The open top of a monitor arm's pole needs a closure that hides the sawn edge. The pole is a painted steel tube, 35 mm outside and 32 mm inside. After the closure is fitted, a collar with a 35.1 mm bore and a springy clip whose three ribs touch a 34.4 mm circle are pushed down over it, so it must guide them on and never catch them. It is pressed in by hand, has to stay put when the collar is lifted off, and carries no load. We need 50,000 a year.

Nothing loads this piece, so it is a polypropylene moulding that holds itself by friction. The disc is 1.5 mm thick and exactly as wide as the pole, 35 mm, so it leaves no ledge. Its top edge is rounded by 1 mm, which narrows it to 33 mm there: less than the clip's 34.4 mm circle, so clip and collar find their own way on.

A skirt 10 mm long and 31 mm across enters the 32 mm bore with 0.5 mm to spare all round. Eight small ribs on it reach 0.22 mm past the bore and crush to fit, which takes up the tube's tolerance better than a full tight skirt. They stop after 6 mm and taper off over the next 2 mm, so the cap starts straight by hand. Walls of 1.5 mm and 0.6 degrees of draft let it leave a simple two-part mould.

The part in CadQuery (millimetres):

```python
"""Pole cap."""

import math

import cadquery as cq

DRAFT = 0.6
POLE_D = 35
POLE_WALL = 1.5
CAP_T, CAP_SKIRT, CAP_RIBS, CAP_GRIP = 1.5, 10, 8, 0.22

bore = POLE_D / 2 - POLE_WALL
slope = math.tan(math.radians(DRAFT))

cap = cq.Workplane("XY").circle(POLE_D / 2).extrude(CAP_T).edges(">Z").fillet(1)

# skirt and crush ribs
skirt_r = bore - 0.5
skirt = (
    cq.Workplane("XZ")
    .polyline(
        [
            (skirt_r - CAP_T, 0),
            (skirt_r, 0),
            (skirt_r - CAP_SKIRT * slope, -CAP_SKIRT),
            (skirt_r - CAP_T + CAP_SKIRT * slope, -CAP_SKIRT),
        ]
    )
    .close()
    .revolve(360, (0, 0), (0, 1))
)

rib_r = 0.5 + CAP_GRIP
rib_h = 0.6 * CAP_SKIRT
rib = (
    cq.Workplane("XZ")
    .polyline(
        [
            (0, 0),
            (rib_r, 0),
            (rib_r - rib_h * slope, -rib_h),
            (0.4 + CAP_GRIP, -rib_h),  # lead-in
            (0.2, -rib_h - 0.2 * CAP_SKIRT),
            (0, -rib_h - 0.2 * CAP_SKIRT),
        ]
    )
    .close()
    .revolve(360, (0, 0), (0, 1))
    .val()
)
ribs = (
    cq.Workplane("XY")
    .polarArray(skirt_r, 0, 360, CAP_RIBS)
    .eachpoint(lambda loc: rib.moved(loc))
)

result = cap.union(skirt).union(ribs)
```
